A wheel's 16 mm axle is clamped across the end of a rectangular aluminium tube, 35 x 20 mm inside with 0.5 mm corner radii. The nut pulls with 25 kN and would crush the tube, so a block must fill it there. Taking the axle as datum, the tube ends 22 mm outward, and inward it is empty for 168 mm. The clamp presses on the 20 mm wide gap through a 34 mm flange on one side. On the other side a 5 mm plate keeps the axle from turning; its M6 x 20 screw passes a 2.5 mm tube wall and needs a thread 35 mm inward of the axle. That screw may take 4 kN sideways. The arm works outdoors in the wet; 400 blocks a year.

The block works in compression, and the screw needs a good length of thread. Both suit 6061-T6, the tube's own kind of metal, milled from flat bar in two set-ups.

It measures 34.7 x 19.7 mm, 0.3 mm under the tube's inside, so it slides in and the walls close on it by 0.15 mm a side. Edges of 1 mm clear the tube's inner corners. At 64 mm long it is flush with the tube's end and leaves 7 mm beyond the screw's axis.

The axle's bore is 16.03 mm, a close sliding fit. The M6 thread goes right through; the screw engages 12.5 mm, so 4 kN presses it with about 53 MPa. A 16 mm hole between the two saves 11 g. The flange's edge overlaps it by 5 mm, where the tube's wall has to bridge it.

The model, in FreeCAD:

```python
"""Axle block. Fills the arm's end, so that the axle nut, at 80 N m, doesn't crush the tube. z is the axle."""

import FreeCAD as App
import Part
from FreeCAD import Vector

ARM_H = 40
ARM_W = 25
ARM_WALL = 2.5
ARM_OVER = 22
SPIGOT_PLAY = 0.3
SPIGOT_EDGE = 1
SPIGOT_H, SPIGOT_W = ARM_H - 2 * ARM_WALL - SPIGOT_PLAY, ARM_W - 2 * ARM_WALL - SPIGOT_PLAY
BLOCK_L = 64
BLOCK_BORE = 16.03
BLOCK_HOLE = (16, 20)
TORQUE_ARM = 35
Z = Vector(0, 0, 1)


def pierce(shape, middle, along, diameter, reach=8):
    """A hole through a wall."""
    start = Vector(middle) - Vector(along) * reach
    return shape.cut(Part.makeCylinder(diameter / 2, 2 * reach, start, along))


block = Part.makeBox(BLOCK_L, SPIGOT_H, SPIGOT_W, Vector(ARM_OVER - BLOCK_L, -SPIGOT_H / 2, -SPIGOT_W / 2))
block = block.makeChamfer(SPIGOT_EDGE, [e for e in block.Edges if abs(e.CenterOfMass.z) > 1])
block = pierce(block, (0, 0, 0), Z, BLOCK_BORE, ARM_W)
block = pierce(block, (-BLOCK_HOLE[1], 0, 0), Z, BLOCK_HOLE[0], ARM_W)
block = pierce(block, (-TORQUE_ARM, 0, 0), Z, 6, ARM_W)  # M6

result = block
Part.show(result)
```
